Seven sensors under a robot's skirt look for stairs, each on one of these, which makes 1,050 a year. The datum is the midpoint between two M5 threads, 10 mm apart side by side, in the top of a base plate 20 mm above the floor. The sensor is an M12 barrel, 45 mm long, held by two nuts of 17 mm across flats. Its axis must tilt 30° from upright, so that it looks down and outward, and strike the floor about 46 mm ahead of the datum. The plate is cut away for the beam from 27 mm ahead. The skirt's inside wall is 44 mm ahead at the nearest place. The load is 30 g of sensor and nuts, shaken as the robot crosses mat edges; the floor may be damp from mopping.

The tilt must be the same on every piece, so it is built into one bend: 1.52 mm steel, laser cut, folded once and zinc plated against damp. At 30 g of load, stiffness is no concern at this thickness.

The foot, 22 mm wide, has two 5.5 mm holes 9 mm behind the bend, so that the screw heads clear it. From the bend a tab rises at 30°, and the sensor stands square to it. Its 12.5 mm hole lies 22 mm up the tab. That puts the sensor 28 mm ahead of the datum and 12 mm above the plate, and from there the axis meets the floor 18 mm farther on, at 46 mm. The tab's width seats the 17 mm nuts fully. Its rounded end stops 37 mm ahead of the datum, short of the skirt.

The model, in CadQuery:

```python
"""Step bracket. Its tab rises along x, so that the sensor looks that way at the floor. The origin is at the bend, level with the foot's underside, 9 mm ahead of the datum between the threads."""

import math

import cadquery as cq

CLEAR = {3: 3.4, 4: 4.5, 5: 5.5, 10: 10.5}  # clearance holes, ISO 273
THIN_T = 1.52
STEP_D = 12
STEP_TILT = 30
STEP_W, STEP_FOOT, STEP_UP, STEP_END, STEP_HOLES = 22, 17, 22, 10, [(-9, -5), (-9, 5)]  # STEP_UP: from the bend to the sensor

tilt = math.radians(STEP_TILT)
STEP_TAB = cq.Plane(
    origin=(STEP_UP * math.cos(tilt), 0, THIN_T / 2 + STEP_UP * math.sin(tilt)),
    xDir=(math.cos(tilt), 0, math.sin(tilt)),
    normal=(-math.sin(tilt), 0, math.cos(tilt)),
)  # the middle of the bracket's sheet, at the sensor

under = STEP_TAB.toWorldCoords((STEP_END, 0, -THIN_T / 2))
upper = STEP_TAB.toWorldCoords((STEP_END, 0, THIN_T / 2))
miter = THIN_T / 2 * math.tan(tilt / 2)

# the bend has an inner radius of one thickness
strip = (
    cq.Workplane("XZ")
    .polyline([
        (-STEP_FOOT, 0),
        (miter, 0),
        (under.x, under.z),
        (upper.x, upper.z),
        (-miter, THIN_T),
        (-STEP_FOOT, THIN_T),
    ])
    .close()
    .extrude(STEP_W / 2, both=True)
    .edges(cq.selectors.NearestToPointSelector((-miter, 0, THIN_T)))
    .fillet(THIN_T)
    .edges(cq.selectors.NearestToPointSelector((miter, 0, 0)))
    .fillet(2 * THIN_T)
)

foot_holes = (
    cq.Workplane("XY")
    .pushPoints(STEP_HOLES)
    .circle(CLEAR[5] / 2)
    .extrude(2 * THIN_T, both=True)
)
sensor_hole = cq.Workplane(STEP_TAB).circle(STEP_D / 2 + 0.25).extrude(THIN_T, both=True)

bracket = (
    strip
    .edges(cq.selectors.ParallelDirSelector(STEP_TAB.zDir))
    .fillet(STEP_END)
    .cut(foot_holes)
    .cut(sensor_hole)
)

result = bracket
```
